A chain wheel at the top of a lifting mast turns on two 25 mm bore ball bearings. The fixed pin through them is to be designed.

Datum: the middle of the wheel.
- Two steel cheeks, each 12 thick and reamed to 25, stand 42 apart.
- The bearings' middles lie 9.5 each side of the datum; their inner rings stand still.
- The chain loads the wheel with 15.1 kN, always in one direction.
- A moving plate passes 20 mm outside one cheek. When it is lowered out of the way, 74 mm are free there, up to the mast's upright. On the other side there is room for a 5 mm thick washer, 35 across, and an M12 screw head.
- The pin must come out without disturbing the cheeks.
- 240 a year.

Since the inner rings stand still, the pin can slide into bearings and cheeks: ground to 24.98, it goes in by hand and comes out the same way.

It is turned from 42CrMo4. Each bearing puts 7.6 kN on it, 17.5 mm from the middle of the nearer cheek, a moment of 132 N m. The M12 thread in its end reaches under one bearing; there the hollow section still has 1,450 mm³, so the stress is about 91 MPa.

A head 32 across and 4 high stops the pin on the side of the moving plate and leaves 16 mm clear. At the other end a screw and washer hold it. The shank is 65.5 long against 66 over the cheeks, so the washer bears on the cheek and the pin has no end play. A 1 mm chamfer leads it through both bearings. Blackening protects it without spoiling the fit.

CAD program (CadQuery, mm):

```python
"""Sheave pin. The underside of its head is z = 0, 33 from the middle of the wheel; z runs toward the threaded end."""

import cadquery as cq

END_CHAMFER = 1
CHEEK_T = 12
CHEEK_GAP = 42
SHEAVE_PIN_FIT = 24.98
PITCH = {3: 0.5, 4: 0.7, 5: 0.8, 6: 1, 8: 1.25, 10: 1.5, 12: 1.75, 16: 2}


def blind_thread(d, depth):
    """Tapped hole down from z = 0; the drill goes three pitches deeper."""
    core, floor = (d - PITCH[d]) / 2, -depth - 3 * PITCH[d]
    return (
        cq.Workplane("XZ")
        .polyline([(0, 0), (d / 2, 0), (d / 2, -depth), (core, -depth), (core, floor), (0, floor - 0.6 * core)])
        .close()
        .revolve(360, (0, 0, 0), (0, 1, 0))
    )


PIN_HEAD_D, PIN_HEAD_H, PIN_THREAD, SHEAVE_PIN_L = 32, 4, 26, CHEEK_GAP + 2 * CHEEK_T - 0.5

r = SHEAVE_PIN_FIT / 2
head = cq.Workplane("XY").circle(PIN_HEAD_D / 2).extrude(-PIN_HEAD_H).faces("<Z").edges().chamfer(END_CHAMFER)
shank = (
    cq.Workplane("XY", origin=(0, 0, -PIN_HEAD_H / 2))
    .circle(r)
    .extrude(SHEAVE_PIN_L + PIN_HEAD_H / 2)
    .faces(">Z")
    .edges()
    .chamfer(END_CHAMFER)
)

result = head.union(shank).cut(blind_thread(12, PIN_THREAD).translate((0, 0, SHEAVE_PIN_L)))
```
